- A retaining cap used in several places on one machine: eight per machine, 1,600 a year.
- Each is held by one M10 countersunk screw, head 22.4 mm across, which must not stand proud.
- On four pivot pins, of 25 and 30 mm, it keeps the pin in its plates.
- On two wheel axle ends of 30 mm it holds the bearing's inner ring, which is 40 mm outside. The bearing's seal starts just beyond and must not be touched. A wheel may push sideways with 5 kN.
- On two cable trays it spreads the pull of a hose clamp's screw round an 11 mm hole.
- Mud, rain and road dirt.

The bearing sets the diameter. At 40 mm the cap covers the inner ring and stays off the seal, and it still overlaps a 30 mm pin by 5 mm all round. One size can therefore serve all eight places.

It is turned from C45 bar and zinc-plated. At 7 mm thick it takes the full 90° countersink, 5.7 mm deep, and keeps 1.3 mm under the cone, so the screw's head sits flush. The hole is 11 mm.

Both outer edges have a 1 mm chamfer, which leaves a 38 mm contact face. On the bearing ring that is about 430 mm², so a 5 kN side push gives 12 MPa.

The part in CadQuery (millimetres):

```python
"""Small cap."""

import cadquery as cq

SMALL_CAP_D = 40
CAP_T = 7
CLEAR = {3: 3.4, 5: 5.5, 6: 6.6, 8: 9, 10: 11, 12: 13, 16: 17}


def cap(d):
    """A cap, countersunk for ISO 10642 M10."""
    return (
        cq.Workplane("XY")
        .circle(d / 2)
        .extrude(CAP_T)
        .edges("%CIRCLE")
        .chamfer(1)
        .faces(">Z")
        .workplane(origin=(0, 0, CAP_T))
        .cskHole(CLEAR[10], 2 * 11.2, 90)
        .faces("<Z")
        .edges(cq.selectors.RadiusNthSelector(0))
        .chamfer(0.3)
    )


result = cap(SMALL_CAP_D)
```
